We need the base of a soccer robot's left foot, four a year. Take the point under the ankle as datum, x outboard and y to the rear. Two 5 mm uprights stand on the sole, with M2.5 threads in their feet at x -16, 0 and 16, on the lines y -31 and y 90. A 5 mm toe plate, 126 mm wide, stands across the front from y -102 to -97, centred on x 23, with M2.5 threads at x -19, 23 and 65. Below sit four cleats with 13 mm collars and M3 threads, at x -32.5 and 78.5, y -94.5 and 90.5; leave places for two spare ones at y -10. The robot's whole 80 N can rest on the two outer cleats, on artificial turf. The foot must stay inside 230 x 145 mm.

The cleats set the outline: 200 x 126 mm leaves 1 mm round their collars. I mill it from 3 mm 7075-T6 plate, a flat profile that needs no tooling.

The front cleat screws come up against the toe plate: a head 6.7 mm across at y -94.5 reaches y -97.9, under the plate. So all four M3 heads are countersunk flush. The sinks are 1.7 mm deep and leave 1.3 mm of the 3 mm. Uprights and toe plate are screwed from below through 2.7 mm holes.

Four windows lighten the outboard half, and two lie before and behind the front upright. With 80 N on the outer cleats, the bending at x 41 is 80 x 37.5 = 3,000 N mm. About 113 mm of plate is left there, so the mean stress is some 18 MPa, far below the alloy's yield. Two shallow grooves run along the top beside the ankle.

The part in CadQuery (millimetres):

```python
"""Sole left."""

import cadquery as cq

LEG_FACE = 25.5
HORN_T = 5
HORN_GAP = 0.5
IDLER_H = HORN_T + HORN_GAP
PLATE = 3
THICK = 5
CLEAR = {2: 2.2, 2.5: 2.7, 3: 3.4}
SCREW = 2.5
COUNTERSINK_D = {2: 4.6, 3: 6.8}
SOLE_W, SOLE_OUT, SOLE_FRONT, SOLE_BACK = 126, 23, -102, 98
CLEAT_SPOTS = [(SOLE_OUT + x, y) for x in (-55.5, 55.5) for y in (-94.5, 90.5)]
TOE_SCREWS = (-42, 0, 42)
UPRIGHT_SCREWS = (-16, 0, 16)
HEEL_SPACER = 7
SOLE_WINDOW_X, GROOVE_X, GROOVE_DEPTH = 55, 17.5, 1
SPARE_CLEAT_Y, SPARE_HOLES = -10, [(-19, -50), (19, -50)]
ROLL_Y = 55  # middle of the ankle's roll servo, behind which the rear upright stands
SADDLE_Y = 23
ROLL_FRONT, ROLL_BACK = -SADDLE_Y - IDLER_H, ROLL_Y + LEG_FACE


def panel(x0, x1, y0, y1, r, floor=0, thickness=PLATE):
    """A plate with rounded corners that stands on z = floor."""
    return (
        cq.Workplane("XY", origin=((x0 + x1) / 2, (y0 + y1) / 2, floor))
        .box(x1 - x0, y1 - y0, thickness, centered=(True, True, False))
        .edges("|Z")
        .fillet(r)
    )


uprights = [(x, y) for y in (ROLL_FRONT - THICK / 2, ROLL_BACK + HEEL_SPACER + THICK / 2) for x in UPRIGHT_SCREWS]
sole_screws = uprights + [(SOLE_OUT + x, SOLE_FRONT + THICK / 2) for x in TOE_SCREWS]

slim = (
    cq.Workplane("XY")
    .polyline([
        (SOLE_WINDOW_X - 16, -45),
        (SOLE_WINDOW_X - 11, -45),
        (SOLE_WINDOW_X - 3.5, -2),
        (SOLE_WINDOW_X - 11, 42),
        (SOLE_WINDOW_X - 16, 42),
    ])
    .close()
    .extrude(PLATE)
    .edges("|Z and (not >X)")
    .fillet(2)
    .edges(">X")
    .fillet(20)
)
wedge = (
    cq.Workplane("XY")
    .polyline([
        (SOLE_WINDOW_X - 3.5, 36),
        (SOLE_WINDOW_X + 3.5, 36),
        (SOLE_WINDOW_X + 11, 82),
        (SOLE_WINDOW_X - 11, 82),
    ])
    .close()
    .extrude(PLATE)
    .edges("|Z")
    .fillet(2)
)
windows = [
    slim,
    slim.mirror("YZ", (SOLE_WINDOW_X, 0, 0)),
    wedge,
    wedge.mirror("XZ", (0, -2, 0)),
    panel(-11, 11, -52, -38, 2),
    panel(-11, 11, -22, 20, 2),
]
grooves = [
    panel(side * GROOVE_X - 3.5, side * GROOVE_X + 3.5, -22, 82, 2, PLATE - GROOVE_DEPTH, GROOVE_DEPTH)
    for side in (-1, 1)
]

part = panel(SOLE_OUT - SOLE_W / 2, SOLE_OUT + SOLE_W / 2, SOLE_FRONT, SOLE_BACK, 3)
for opening in windows + grooves:
    part = part.cut(opening)

result = (
    part.faces(">Z")
    .workplane(origin=(0, 0, PLATE))
    .pushPoints(sole_screws + SPARE_HOLES)
    .hole(CLEAR[SCREW])
    .pushPoints([(x, SPARE_CLEAT_Y) for x, _ in CLEAT_SPOTS[::2]])
    .hole(CLEAR[3])
    .pushPoints(CLEAT_SPOTS)
    .cskHole(CLEAR[3], COUNTERSINK_D[3], 90)
)
```
